Tray for three AA cells (14.5 × 50.5 mm at most), side by side in a toy's belly and loaded from below. Origin on the floor in the centre plane; x forward, z up.

- Body: inner walls at y ±22. Ledges at the tail have their tops at z 9.45; ribs above them, from z 11.4 and beyond y ±14.8, keep the tray's tail from lifting. Slots at the front run from z 14.9 to 17.1, x 37 to 41.5, beyond y ±13.4.
- Door below: an M2 screw at x −22.6 pulls down with 150 N in a drop. Its retaining washer, 3.8 × 0.5, lies on top of the door. Hooks pass the front at y ±12 to ±21.2, up to z 13.1.
- Four contact plates, 0.3 thick and 6.8 high, in the end walls. Two have a solder tag, 2.8 wide, that rises through the roof to z 28.7.
- Slide switch, 8.5 × 3.7 × 3.5, at x −22.6, y 8.8, worked from below. A shelf on the body, with its underside at z 14.9, keeps it down.
- Circuit board, underside at z 30, with holes at (−11.5, −7.3) and (10.5, 7.3) in x and y.

200,000 a year.

Three cells at 14.6 mm pitch reach y 21.85, and the body begins at 22. No side wall fits between, so the tray is cut open there and the body's wall does the work. The remaining walls are 1.1 mm of moulded ABS.

At the tail a 1.5 mm deck rests on the ledges. In front, two lugs, 1.8 mm thick with gussets, slide into the slots with up to 0.2 mm above and below.

The screw would soon strip plastic, so it gets a brass insert, set from above onto a 1.6 mm shoulder. The pull seats the insert instead of drawing it out: 150 / (π × 3 × 1.6) = 10 MPa of shear.

Slotted lips hold the contact plates by their edges, and chamfers lead the cells in. Ribs part the cells at the roof. Above it stand a screw post, a peg and two rests for the board. A low frame on the deck holds the switch over its slot.

The part in build123d (millimetres):

```python
"""Battery box."""

import math
from functools import cache
from build123d import *

PLAY = 0.1
RIB_DRAFT = 0.6
WINDOW_DRAFT = 3.2
PILOT = 1.8
POST_D = 4.4
BOARD_T = 1.2
CELL_PITCH = 14.6
CELL_Z = 17
BAY_X, BAY_R, BAY_WALL, BAY_HALF, BAY_SIDE_Z = (-18.5, 35.6), 7.4, 1.1, 21.8, 21.6
BAY_Z = 8.3
DOOR_SCREW_X = -22.6
DOOR_HOOK_Y = (12, 21.2)
DOOR_HOOK_Z = (11.5, 13.1)
DOOR_SCREW, DOOR_WASHER = (2, 8, 4, 1.6), (3.8, 0.5)  # ISO 7045 M2 x 8, captive
DOOR_INSERT, INSERT_SHOULDER = (3, 4), 1.6  # brass, drawn without its knurl, which stands 0.3 over the hole; the screw draws it onto the shoulder
DECK_Z = (9.7, 11.2)
DECK = [(-19, 19), (-23.9, 17), (-26.7, 12), (-28.5, 4)]  # x, y
LUG = (39.6, 12, 15.1, 16.9)  # the box's front lugs: x of the tip, inner y, z from and to
CONTACT_T = 0.3
CONTACT_HALF = 3.4
TAG_W = 2.8
SWITCH_AT = (-22.6, 8.8)  # x, y
BOARD_AT = (-0.5, 30)
BOARD_HOLES = [(-11, -7.3), (11, 7.3)]
BOARD_RESTS = [(-6, 9.4), (-4, -9.4)]  # they take the push on the plugs
SWITCH_SIZE = (8.5, 3.7, 3.5)


def cone(start, end, d, draft=RIB_DRAFT):
    """A boss or core pin that is d across at start and widens toward end."""
    way = Vector(end) - Vector(start)
    return Solid.make_cone(d / 2, d / 2 + way.length * math.tan(math.radians(draft)), way.length, Plane(start, z_dir=way))


def pilot(mouth, floor):
    """The core pin for a tapping screw's hole; it has the pilot's size where the thread grips."""
    mouth, floor = Vector(mouth), Vector(floor)
    return cone(floor, mouth + (mouth - floor).normalized() * 0.1, PILOT - 2 * ((mouth - floor).length - 4) * math.tan(math.radians(RIB_DRAFT)))


def disc(d, z0, z1, x=0):
    return Solid.make_cylinder(d / 2, z1 - z0, Plane((x, 0, z0)))


def rib(xs, ys, zs, along="Y", draft=RIB_DRAFT):
    """A block between these limits that widens from the first to the second limit along one axis."""
    k, limits, ends = "XYZ".index(along), (xs, ys, zs), []
    for level, grow in zip(limits[k], (0, abs(limits[k][1] - limits[k][0]) * math.tan(math.radians(draft)))):
        (u0, u1), (v0, v1) = ((min(pair) - grow, max(pair) + grow) for i, pair in enumerate(limits) if i != k)
        ends.append(Wire.make_polygon([(*corner[:k], level, *corner[k:]) for corner in ((u0, v0), (u1, v0), (u1, v1), (u0, v1))]))
    return Solid.make_loft(ends, ruled=True)


def block(xs, ys, zs):
    return rib(xs, ys, zs, draft=0)


def prism(points, y0, y1):
    """An outline in x and z, drawn out along Y."""
    return Solid.extrude(Face(Wire.make_polygon([(x, y0, z) for x, z in points])), (0, y1 - y0, 0))


INSERT_Z = DECK_Z[0] + DOOR_WASHER[1] + INSERT_SHOULDER
CONTACTS = {"minus": (0, CELL_PITCH, CELL_PITCH), "front": (1, 0, CELL_PITCH), "rear": (0, -CELL_PITCH, 0), "plus": (1, -CELL_PITCH, -CELL_PITCH)}


@cache
def bay_form(grow):
    """The room for the cells, grown by so much; its end walls lean in for draft, and its rear corners slope under the tail."""
    r, low = BAY_R + grow, BAY_Z - 1 - (BAY_WALL - grow)
    with BuildPart() as bay:
        with BuildSketch(Plane.YZ.offset(BAY_X[0] - 3)):
            with Locations((0, CELL_Z)):
                SlotCenterToCenter(2 * CELL_PITCH, 2 * r)
            with Locations((0, low)):
                Rectangle(2 * (CELL_PITCH + r), CELL_Z - low, align=(Align.CENTER, Align.MIN))
        extrude(amount=BAY_X[1] - BAY_X[0] + 6)
        add(rib((BAY_X[0] - grow + 0.04, BAY_X[1] + grow - 0.04), (-30, 30), (CELL_Z + r + 0.5, low - 1), "Z"), mode=Mode.INTERSECT)
        for s in (1, -1):
            slope = Vector(-0.51, s * 0.54, 0.67)
            split(bisect_by=Plane(Vector(BAY_X[0], s * (CELL_PITCH + CONTACT_HALF), CELL_Z + CONTACT_HALF) + slope * (0.45 + 0.93 * grow), z_dir=slope), keep=Keep.BOTTOM)
    return bay.part


def bay_outline():
    """The battery box in plan, drawn up with draft."""
    plan = [(BAY_X[1] + 4, BAY_HALF), (BAY_X[0] + 3.3, BAY_HALF), *DECK]
    with BuildPart() as outline:
        with BuildSketch(Plane.XY.offset(BAY_Z)):
            Polygon(*plan, *((x, -y) for x, y in plan[::-1]), align=None)
        extrude(amount=20, taper=WINDOW_DRAFT)
    return outline.part


def side_window(way):
    """Here the body's wall is the bay's."""
    return rib((BAY_X[0] + 0.8, BAY_X[1] - 0.8), (way * 20.2, way * 30), (BAY_SIDE_Z, 0), "Z", WINDOW_DRAFT)


def hook_notch(way):
    """Here the door's hook passes under the front wall."""
    return rib((BAY_X[1] - 3, BAY_X[1] + 3), (way * (DOOR_HOOK_Y[0] - 0.2), way * 30), (DOOR_HOOK_Z[1] + 0.3, 0), "Z", WINDOW_DRAFT)


(rear, front), roof, (switch_x, switch_y) = BAY_X, CELL_Z + BAY_R, SWITCH_AT
with BuildPart() as box:
    add(bay_form(BAY_WALL))
    add(bay_outline(), mode=Mode.INTERSECT)
    add(block((-30, front - 1), (-30, 30), (0, DECK_Z[0])), mode=Mode.SUBTRACT)
    with BuildSketch(Plane.XY.offset(DECK_Z[0])):
        Polygon(*DECK, *((x, -y) for x, y in DECK[::-1]), align=None)
    extrude(amount=DECK_Z[1] - DECK_Z[0])
    add(bay_form(0), mode=Mode.SUBTRACT)
    for s in (1, -1):
        add(side_window(s), mode=Mode.SUBTRACT)
        add(block((front + 0.6, LUG[0]), (s * LUG[1], s * (BAY_HALF - 1.3)), LUG[2:]))
        add(prism([(front + 0.6, LUG[3]), (LUG[0], LUG[3]), (front + 0.6, LUG[3] + 2.6)], s * LUG[1], s * (LUG[1] + BAY_WALL)))  # its gusset
        add(rib((rear + 4, front - 4), (s * CELL_PITCH / 2 - 0.5, s * CELL_PITCH / 2 + 0.5), (CELL_Z + 3.6, roof + 0.5), "Z"))  # between the cells
    for end, y0, y1 in CONTACTS.values():  # lips that hold each plate by its edges
        x, way = BAY_X[end], 1 - 2 * end
        for y, out in ((y0 - CONTACT_HALF, -1), (y1 + CONTACT_HALF, 1)):
            add(rib((x - way * 0.5, x + way * 1.4), (y - out * 0.6, y + out * 1.1), (CELL_Z - CONTACT_HALF - 1, roof + 1), "Z") & bay_form(BAY_WALL / 2))
        add(rib((x, x + way * (CONTACT_T + 0.1)), (y0 - CONTACT_HALF - 0.05, y1 + CONTACT_HALF + 0.05), (CELL_Z + CONTACT_HALF, CELL_Z - CONTACT_HALF - 2), "Z"), mode=Mode.SUBTRACT)
        with BuildSketch(Plane.XY.offset(CELL_Z - CONTACT_HALF - 1.2)):  # chamfers on the lips lead a cell's cap onto the button
            Polygon((x + way * 0.5, y0 - CONTACT_HALF + 0.6), (x + way * 1.7, y0 - CONTACT_HALF - 0.6), (x + way * 1.7, y1 + CONTACT_HALF + 0.6), (x + way * 0.5, y1 + CONTACT_HALF - 0.6), align=None)
        extrude(amount=2 * CONTACT_HALF + 1.2, dir=(0, 0, 1), taper=RIB_DRAFT, mode=Mode.SUBTRACT)
        if y0 == y1:
            add(rib((x, x + way * 0.9), (y0 - TAG_W / 2 - 0.2, y0 + TAG_W / 2 + 0.2), (roof + 2, CELL_Z), "Z"), mode=Mode.SUBTRACT)  # the tag's way out
    add([hook_notch(1), hook_notch(-1)], mode=Mode.SUBTRACT)
    insert_top = INSERT_Z + DOOR_INSERT[1]
    add(cone((DOOR_SCREW_X, 0, insert_top), (DOOR_SCREW_X, 0, DECK_Z[1] - 0.5), 2 * DOOR_INSERT[0] + 0.2))
    add(rib((DOOR_SCREW_X + 1.8, rear - 0.5), (-1.5, 1.5), (insert_top, DECK_Z[1] - 0.5), "Z"))  # joins that boss to the wall
    add(prism([(rear - 0.5, DECK_Z[1]), (DECK[2][0] + 2, DECK_Z[1]), (rear - 0.5, insert_top)], -DECK[2][1] - BAY_WALL, -DECK[2][1]))  # gusset on the deck
    add([cone((DOOR_SCREW_X, 0, INSERT_Z), (DOOR_SCREW_X, 0, insert_top + 1), DOOR_INSERT[0] - 0.1), disc(DOOR_SCREW[0] + 0.2, 0, insert_top, DOOR_SCREW_X),
         disc(DOOR_WASHER[0] + 0.2, 0, INSERT_Z - INSERT_SHOULDER, DOOR_SCREW_X)], mode=Mode.SUBTRACT)
    wide, long, top = SWITCH_SIZE[1] / 2 + PLAY, SWITCH_SIZE[0] / 2 + PLAY, DECK_Z[1] + 2.4
    add(rib((switch_x - wide - 1, rear - 0.5), (switch_y - long - 1, switch_y + long + 1), (top, DECK_Z[1] - 0.5), "Z"))
    add(rib((switch_x - wide, switch_x + wide), (switch_y - long, switch_y + long), (DECK_Z[1], top + 1), "Z"), mode=Mode.SUBTRACT)
    add(block((switch_x - 1.25, switch_x + 1.25), (switch_y - 2.5, switch_y + 2.5), (0, top)), mode=Mode.SUBTRACT)
    (screw_x, screw_y), (peg_x, peg_y) = ((BOARD_AT[0] + x, y) for x, y in BOARD_HOLES)
    add(cone((screw_x, screw_y, BOARD_AT[1]), (screw_x, screw_y, roof + 0.5), POST_D))
    add(cone((screw_x, screw_y, roof - 1), (screw_x, screw_y, roof + 0.5), POST_D - 0.4))
    add(pilot((screw_x, screw_y, BOARD_AT[1]), (screw_x, screw_y, roof + 0.1)), mode=Mode.SUBTRACT)
    add(cone((peg_x, peg_y, BOARD_AT[1]), (peg_x, peg_y, roof + 0.5), POST_D - 0.6))
    add(cone((peg_x, peg_y, BOARD_AT[1] + BOARD_T + 0.8), (peg_x, peg_y, BOARD_AT[1] - 0.5), 2.3))
    for x, y in BOARD_RESTS:
        add(cone((BOARD_AT[0] + x, y, BOARD_AT[1]), (BOARD_AT[0] + x, y, roof + 0.5), 2))

result = box.part
```
